- One sheet of the wound iron stack, 18 mm high, in a two-phase stepper of 200 steps a turn. Datum: the axis, with one pole on +X.
- Rotor: 29.86 across, 50 teeth at 7.2°, gap 0.07 a side.
- Coils: eight, one to a pole. Each is 7.6 wide inside, over 1.1 of insulation a side, builds up 2.58, and lies between radius 17.5 and 21.4. A 1.1 winding needle passes between them.
- Screws: four M3 run through on a 50 circle, at 45°, 135° and so on.
- Outside: 56 across, flush with the end housings. Sheets of the same pattern at the stack's ends are trimmed to 54 and must keep an unbroken rim.
- Duty: 0.4 N m peak; flux reverses at up to 1,500 rpm.
- 440,000 a year.

At 440,000 a year the sheet is stamped, from 0.5 mm M400-50A, thin enough to limit eddy currents. Eight poles stand 45° apart, or 6.25 rotor teeth, so each is a quarter tooth ahead of the last. Each has five teeth, cut by grooves 1.1 wide and 0.9 deep.

The coil's inside width less its insulation gives a 5.4 mm pole. The slot floor is flat, 22.5 from the axis, to back a straight coil. Its corners reach 24.35, which leaves 3.65 mm of yoke here and 2.65 on the trimmed sheets. Half a pole is 2.7, so the flux has about the width it needs. The slot mouth is 3.4 wide for the needle.

Screw holes are 3.3, so 0.35 mm still closes the rim at 54. Four half-sheared pegs, 0.25 high, lock each sheet to the next. They sit behind the poles that have no screw. The bore is 30, honed on the finished stack.

The model, in CadQuery:

```python
"""Stator lamination."""

import math
import cadquery as cq

BODY_D = 56
TIES = 4
TIE_CIRCLE = 50
TIE_ANGLE = 45
SHEET = 0.5
STACK_TIE_HOLE = 3.3  # leaves the rim whole on the sheets trimmed to 54
BORE_D = 30
POLES = 8
POLE_ANGLE = 360 / POLES
POLE_TEETH = 5
POLE_W = 5.4
SHOE_BACK = 16.4  # from the axis
SLOT_FLOOR = 22.5  # from the axis
SLOT_MOUTH = 3.4
SLOT_R = 0.3
PEG_D = 2  # half-sheared pegs interlock the sheets; the end sheet of each pack is pierced instead
PEG_H = 0.25
PEG_GRIP = 0.02  # the die is wider than the punch, so each peg comes out this much wider than its pit
STATOR_PEGS = 4
STATOR_PEG_CIRCLE = 48.4
TEETH = 50
TOOTH_ANGLE = 360 / TEETH
GROOVE_W = 1.1  # leaves teeth of 0.42 of the pitch
GROOVE_DEPTH = 0.9


def slope(degrees):
    return math.tan(math.radians(degrees))


def turned(point, degrees):
    """A point of the XY plane, turned about the motor's axis."""
    c, s = math.cos(math.radians(degrees)), math.sin(math.radians(degrees))
    return (point[0] * c - point[1] * s, point[0] * s + point[1] * c)


TIE_POINTS = [turned((TIE_CIRCLE / 2, 0), TIE_ANGLE + 360 / TIES * k) for k in range(TIES)]


def both_sides(half):
    """Points beside the pole on +X, followed by their images beside the next pole."""
    return half + [turned((x, -y), POLE_ANGLE) for x, y in reversed(half)]


def slot_outline():
    """The corners of a winding slot, with its mouth running into the bore."""
    half = POLE_ANGLE / 2
    shoulder = (SHOE_BACK - SLOT_MOUTH / 2 * math.sin(math.radians(half))) / math.cos(math.radians(half))
    side = both_sides([turned((BORE_D / 2 - 1, -SLOT_MOUTH / 2), half), turned((shoulder, -SLOT_MOUTH / 2), half), (SHOE_BACK, POLE_W / 2), (SLOT_FLOOR, POLE_W / 2)])
    return side[:4] + [(SLOT_FLOOR, SLOT_FLOOR * slope(half))] + side[4:]


STATOR_GROOVES = [POLE_ANGLE * pole + TOOTH_ANGLE * (k - (POLE_TEETH - 2) / 2) for pole in range(POLES) for k in range(POLE_TEETH - 1)]
STATOR_GROOVE_END = BORE_D / 2 + GROOVE_DEPTH - GROOVE_W / 2
STATOR_PEG_POINTS = [turned((STATOR_PEG_CIRCLE / 2, 0), 360 / STATOR_PEGS * k) for k in range(STATOR_PEGS)]


slot = cq.Workplane("XY").polyline(slot_outline()).close().extrude(SHEET).edges("|Z").fillet(SLOT_R)

sheet = cq.Workplane("XY").circle(BODY_D / 2).circle(BORE_D / 2).extrude(SHEET)
for pole in range(POLES):
    sheet = sheet.cut(slot.rotate((0, 0, 0), (0, 0, 1), POLE_ANGLE * pole))

grooves = (
    cq.Workplane("XY")
    .pushPoints([
        cq.Location((0, 0, 0), (0, 0, 1), angle) * cq.Location((STATOR_GROOVE_END - 0.5, 0, 0))
        for angle in STATOR_GROOVES
    ])
    .slot2D(1 + GROOVE_W, GROOVE_W)
    .extrude(SHEET)
)
ties = cq.Workplane("XY").pushPoints(TIE_POINTS).circle(STACK_TIE_HOLE / 2).extrude(SHEET)
sheet = sheet.cut(grooves).cut(ties)

pegs = (
    cq.Workplane("XY")
    .workplane(offset=SHEET - PEG_H)
    .pushPoints(STATOR_PEG_POINTS)
    .circle((PEG_D + PEG_GRIP) / 2)
    .extrude(2 * PEG_H)
)
pits = cq.Workplane("XY").pushPoints(STATOR_PEG_POINTS).circle(PEG_D / 2).extrude(PEG_H)

result = sheet.union(pegs).cut(pits)
```
